The lid of a suction tank has to be airtight as soon as the blower starts, with no latch to press it down. The seal between lid and tank is needed.

The tank's mouth is 258 × 152 mm with R15 corners, and its flat rim is 280 × 174 outside. The lid is a flat plate of 274 × 168, with a skirt of 257.6 × 151.6 that drops into the mouth. The seal stays on the lid when it is lifted off for rinsing.

Suction reaches 8 kPa. The lid should settle about 2 mm above the rim. Both faces are mouldings and may be uneven by a few tenths of a millimetre. Dirty water and detergent wet the seal daily, and it must not soak them up. 2,000 a year.

At first only the lid's own weight closes the joint, so the seal must be soft. Closed-cell foam is soft and doesn't take up water. At this volume a flat frame cut on a steel-rule die needs only a cheap tool, where a moulded rubber profile would need a mould.

The frame is 3 mm thick. Squeezed by 30 % it is 2.1 mm, which sets the lid's height and leaves 0.9 mm of give for uneven faces.

Its opening is the mouth's size, 258 × 152 with R15 corners. The lid's skirt fits it with 0.2 mm a side and so places the frame while it is glued on. It is 7 mm wide, which ends 1 mm inside the lid's edge and well within the rim.

Once the blower runs, 0.008 × 258 × 152 = 314 N draws the lid down. Over the frame's 5,700 mm² that is 0.055 MPa.

The model, in CadQuery:

```python
"""Tank seal."""

import cadquery as cq

BIN_WALL = 3
BIN_UPPER = (132, -14, 144)
BIN_R = 18


def gasket(size, r, width, thickness):
    outer = (
        cq.Workplane("XY")
        .rect(size[0] + 2 * width, size[1] + 2 * width)
        .extrude(thickness)
        .edges("|Z")
        .fillet(r + width)
    )
    inner = cq.Workplane("XY").rect(*size).extrude(thickness).edges("|Z").fillet(r)
    return outer.cut(inner)


BIN_SIZE = (2 * BIN_UPPER[0], BIN_UPPER[2] - BIN_UPPER[1])
BIN_SEAL_T = 3
TANK_SEAL = ([size - 2 * BIN_WALL for size in BIN_SIZE], BIN_R - BIN_WALL, 7, BIN_SEAL_T)


def make_tank_seal():
    return gasket(*TANK_SEAL)


result = make_tank_seal()
```
